A floor pedestal carries a robot arm. This part is the pedestal's upper end, to which the arm's foot is bolted.

- Below it stand a square steel post, 220 mm outside, and eight 12 mm steel ribs, 80 mm either side of each face's middle. The ribs reach 172 mm from the centre.
- Above it sits a cast foot, 370 mm square. From the centre, its four M20 bolts are at (±155, ±155) and its two 12 mm locating pins at (168, ±112).
- The foot is open underneath and must be closed against dirt.
- A crash into an end stop tilts the foot with 14 kN m or twists it with 9 kN m.
- The foot needs a flat seat once the pedestal is complete.
- 800 a year.

The tilting moment sets the bolts' pull: 14 kN m over two bolts at 310 mm is about 23 kN each. Threads through the full 23 mm of the plate are longer than the bolt's diameter, so mild steel S235 serves, and it welds readily to post and ribs.

The blank is laser-cut, 370 mm square to match the foot, with 30 mm corners. Welding pulls a plate out of flat and shifts its holes. The seat is therefore faced, and the four M20 threads and two pin holes are made, after the pedestal is welded.

The pin holes are reamed 12 mm and stop at 12.5 mm, so a pin cannot drop through. There is no opening in the middle: the plate itself closes the foot from below.

CAD program (CadQuery, mm):

```python
"""Top plate."""

import math
import cadquery as cq

DRILL_POINT = 140


def corners(a, b):
    return [(a, b), (-a, b), (-a, -b), (a, -b)]


TOP_W = 370
TOP_T = 23
TOP_R = 30
FOOT_BOLTS, FOOT_PINS, FOOT_PIN = corners(155, 155), [(168, -112), (168, 112)], 12
FOOT_BOLT = 20


def reamed(d, depth):
    """What the drill and the reamer take away, with the mouth at the origin."""
    r, drill, deep = d / 2, d - 0.2, depth + 0.5
    tip = deep + drill / 2 / math.tan(math.radians(DRILL_POINT / 2))
    return (
        cq.Workplane("XZ")
        .polyline([(0, 0.5), (r, 0.5), (r, -depth), (drill / 2, -depth), (drill / 2, -deep), (0, -tip)])
        .close()
        .revolve(360, (0, 0), (0, 1))
    )


part = (
    cq.Workplane("XY")
    .rect(TOP_W, TOP_W)
    .extrude(TOP_T)
    .edges("|Z")
    .fillet(TOP_R)
)

part = (
    part.cut(
        cq.Workplane("XY", origin=(0, 0, -0.5))
        .pushPoints(FOOT_BOLTS)
        .circle(FOOT_BOLT / 2)
        .extrude(TOP_T + 1)
    )
)

pin_hole = reamed(FOOT_PIN, FOOT_PIN + 0.5)
for x, y in FOOT_PINS:
    part = part.cut(pin_hole.translate((x, y, TOP_T)))

result = part
```
